Closes the right side of a small gear train and holds one battery contact. Places: x across, then (y rearward, z up), mm from the housing's centre.

- The glass-filled nylon frame meets it at x 12.8. 1.4 mm screws at (-3.3, -8.5), (-11, 8.75) and (12.7, 2.4); the first two posts end in 0.4 long spigots, Ø3.15 and Ø2.6.
- Output stub Ø3.85 at (-7.5, 0), x 12.7 to 14.9, loaded with 11 N.
- Fixed 1 mm gear pins: (-0.28, 5.95), ending at x 14, gear shoulder x 12.7; (6.56, 7.47), ending at x 13, gear shoulder x 9.05.
- A contact strip, 5 × 0.3, is pushed up at y 7.6 against x 14.1; its shoulders stop at z 2.6, and barbs 5.4 across, at z 4, keep it there. Its tail enters the circuit board and ends at z 14.9.
- Keep clear of a 15.6 mm cell at (7.6, -7.8).
- A circuit board lands at z 13.6, notched from y 3.9 to 5.5; locate it.
- Housing wall: x 15.5. Yearly need: 200,000.

The frame supports each shaft on one side and this part on the other, so I use the same glass-filled nylon: both then shrink and creep alike. It is a 1.3 mm moulded plate from x 12.8 to 14.1.

That is too thin for the bearings, so bosses extend it. The output's 4 mm bore runs out to x 15, which gives the stub its full length. The first pin's boss also goes outward, but only to close its bore: that pin ends inside the plate. The second goes inward to x 9.15, where it becomes the gear's thrust face. Both pin bores are blind and leave 0.3 mm of end play, which traps the pins without pressing them.

Shallow recesses fit over the two spigots and set the centres before the screws tighten.

A strap outside the plate forms a 5.1 mm wide channel for the contact, and its lower edge is the stop. The plate is open behind it so that the mould can reach in. A tenon with a tapered tip, 1.8 mm tall, enters the board's notch.

The model, in CadQuery:

```python
"""Gear cover. Outer bearings of the gear train, and the holder of the plus contact"""

import math
import cadquery as cq

DRAFT = 0.5  # degrees, on the second pin's boss
FIT = 0.1  # between mouldings that nest
LEAD_IN = 0.3
CASE_SCREW = 1.4
SCREW_PLAY = 0.2
RACK_MODULE = 0.5
PINION_TEETH = 18
OUTPUT = cq.Vector(-7.5, 0)
PINION_R = RACK_MODULE * PINION_TEETH / 2
RACK_LINE = OUTPUT.x - PINION_R
SLIDER_PLAY = 0.125
SLIDER_BACK = RACK_LINE - 1.25 * RACK_MODULE
RAIL_Y = SLIDER_BACK + SLIDER_PLAY
STAGES = [(0.2, 10, 54, 0.4, -0.4), (0.25, 12, 44, 0.3, -0.3), (0.3, 10, 36, 0.5, -0.15), (0.4, 10, 36, 0.4, 0)]
CENTRES = [module * ((pinion + wheel) / 2 + sum(shifts)) for module, pinion, wheel, *shifts in STAGES]  # precision mouldings, held to 0.03


def polar(length, degrees):
    """A vector of a given length and direction."""
    angle = math.radians(degrees)
    return cq.Vector(length * math.cos(angle), length * math.sin(angle))


PIN_A = OUTPUT + polar(CENTRES[3], 39.5)  # carries the first and third gear
PIN_B = PIN_A + polar(CENTRES[2], 12.5)  # carries the second
PIN_D, PIN_L, PIN_A_X, PIN_B_X, PIN_BOSS_D = 1, 12, 2, 1, 2.6
PIN_PLAY = 0.02
PIN_END_PLAY = 0.3
SECOND_GEAR_X = (5.3, 6.4, 9.05)
STUB_D = 4
STUB_END = 14.9
CELL = cq.Vector(7.6, -7.8)
CELL_D = 15.6
BAY_R = CELL_D / 2 + FIT
PLATE_T = 1.3
SIDE_X = 12.8
SIDE_OUT = SIDE_X + PLATE_T
CRADLE_T = 1.2
BULKHEAD_Y = 12.6
BEAM_T = 3
BEAM_SPIGOT_D = 2.6
COVER_SCREWS = [cq.Vector(-3.3, -8.5), cq.Vector(RAIL_Y + BEAM_T / 2, 8.75)]
COVER_FRONT, COVER_LOW = RAIL_Y - 1, COVER_SCREWS[0].y - 2.4
REAR_SCREW = cq.Vector(12.7, 2.4)
POST_D, SPIGOT_L, SPIGOT_PLAY = 3.3, 0.4, 0.05
WEB_Y = 4
TENON_L = 1.4
TENON_H = 1.8
STRIP_T = 0.3
STRIP_W = 5
BRIDGE_LOW, BRIDGE_HIGH, BRIDGE_T = 2.6, 5.6, 0.95
LEAF_ROOT = 1.4  # height at which the leaf bends toward the cell
BOARD_Z = 13.6


def across(x):
    """The plane square to the shafts at x; its own axes are y and z."""
    return cq.Workplane("YZ", origin=(x, 0, 0))


def span(plane, u0, u1, v0, v1):
    """A rectangle between limits."""
    return plane.moveTo((u0 + u1) / 2, (v0 + v1) / 2).rect(u1 - u0, v1 - v0)


def bore(x, place, diameter, depth, lead_in=LEAD_IN):
    """The room of a hole with a chamfered mouth, from x toward +x."""
    r = diameter / 2
    return (
        cq.Workplane("XY", origin=(x, place.x, place.y))
        .polyline([(0, 0), (depth, 0), (depth, r), (lead_in, r), (0, r + lead_in)])
        .close()
        .revolve(360, (0, 0), (1, 0))
    )


def contact_bridge():
    """The strap on a side plate that the contact is pushed up through, until its shoulders stop under it."""
    return span(across(SIDE_OUT), WEB_Y, 2 * CELL.x - WEB_Y, BRIDGE_LOW, BRIDGE_HIGH).extrude(STRIP_T + 0.05 + BRIDGE_T)


def contact_channel():
    """The contact's way behind the strap, open through the plate so that the mould reaches it."""
    half = (STRIP_W + FIT) / 2
    return (
        across(SIDE_X)
        .polyline([
            (CELL.x - half, BRIDGE_HIGH),
            (CELL.x - half, BRIDGE_LOW + LEAD_IN),
            (CELL.x - half - LEAD_IN, BRIDGE_LOW),
            (CELL.x + half + LEAD_IN, BRIDGE_LOW),
            (CELL.x + half, BRIDGE_LOW + LEAD_IN),
            (CELL.x + half, BRIDGE_HIGH),
        ])
        .close()
        .extrude(PLATE_T + STRIP_T + 0.05)
        .union(mouth_bevel(SIDE_OUT + STRIP_T + 0.05, BRIDGE_LOW, 1))
    )


def mouth_bevel(x, z, way):
    """A lead-in for the contact's thickness, off a lower edge at x and z; way is the side on which the plastic lies."""
    return (
        cq.Workplane("XZ", origin=(0, CELL.x, 0))
        .polyline([(x, z), (x + way * LEAD_IN, z), (x, z + 2 * LEAD_IN)])
        .close()
        .extrude((STRIP_W + FIT) / 2, both=True)
    )


def board_tenon():
    """A tenon on a side plate. It stands taller than the contact's tail, so it has placed the main board before the tail enters."""
    top, corner = BOARD_Z + TENON_H, 0.25
    sections = []
    for z, inset in ((BOARD_Z, 0), (top - 0.4, 0), (top, LEAD_IN)):
        x, y0, y1 = SIDE_X + inset, WEB_Y + inset, WEB_Y + TENON_L - inset
        outline = [(SIDE_OUT, y0), (SIDE_OUT, y1), (x + corner, y1), (x, y1 - corner), (x, y0 + corner), (x + corner, y0)]
        sections.append(cq.Wire.makePolygon([cq.Vector(u, v, z) for u, v in outline], close=True))
    return cq.Workplane(obj=cq.Solid.makeLoft(sections, True))


def side_plate():
    """The part of the plate above the cell, with the ear for the rear screw."""
    return (
        span(across(SIDE_X), WEB_Y, BULKHEAD_Y + CRADLE_T, LEAF_ROOT, BOARD_Z)
        .extrude(PLATE_T)
        .edges("|X and >Y and >Z")
        .fillet(2)
        .union(across(SIDE_X).pushPoints([REAR_SCREW]).circle(1.8).extrude(PLATE_T))
    )


# Plate
cover = (
    span(across(SIDE_X), COVER_FRONT, WEB_Y, COVER_LOW, BOARD_Z)
    .extrude(PLATE_T)
    .edges("|X and <Y")
    .fillet(2)
    .cut(across(SIDE_X).pushPoints([CELL]).circle(BAY_R + 0.3).extrude(PLATE_T))
    .union(side_plate())
)

# Bosses
boss_l = STUB_END + FIT - SIDE_OUT
cover = cover.union(across(SIDE_OUT).pushPoints([OUTPUT]).circle(STUB_D / 2 + 1.1).extrude(boss_l))
cover = cover.union(across(SIDE_OUT).pushPoints([PIN_A]).circle(PIN_BOSS_D / 2 + 0.2).extrude(boss_l))
pin_b_face = SECOND_GEAR_X[2] + FIT
pin_b_l = SIDE_X - pin_b_face
pin_b_r = PIN_BOSS_D / 2 + 0.2
pin_b_boss = cq.Solid.makeCone(
    pin_b_r,
    pin_b_r - pin_b_l * math.tan(math.radians(DRAFT)),
    pin_b_l,
    cq.Vector(SIDE_X, PIN_B.x, PIN_B.y),
    cq.Vector(-1, 0, 0),
)
cover = cover.union(cq.Workplane(obj=pin_b_boss))

# Contact holder and tenon
cover = (
    cover.union(contact_bridge())
    .cut(contact_channel())
    .cut(mouth_bevel(SIDE_OUT, BRIDGE_HIGH, -1))
    .union(board_tenon())
)

# Bearings and screws
cover = cover.cut(bore(SIDE_X, OUTPUT, STUB_D, 3))
for place, x, start in ((PIN_A, SIDE_X, PIN_A_X), (PIN_B, pin_b_face, PIN_B_X)):
    cover = cover.cut(bore(x, place, PIN_D + 2 * PIN_PLAY, start + PIN_L + PIN_END_PLAY - x))
for place, spigot in zip(COVER_SCREWS, (POST_D - 0.15, BEAM_SPIGOT_D)):
    cover = cover.cut(bore(SIDE_X, place, spigot + SPIGOT_PLAY, SPIGOT_L, 0.15))
cover = cover.cut(
    across(SIDE_X)
    .pushPoints([*COVER_SCREWS, REAR_SCREW])
    .circle((CASE_SCREW + SCREW_PLAY) / 2)
    .extrude(PLATE_T)
)

result = cover
```
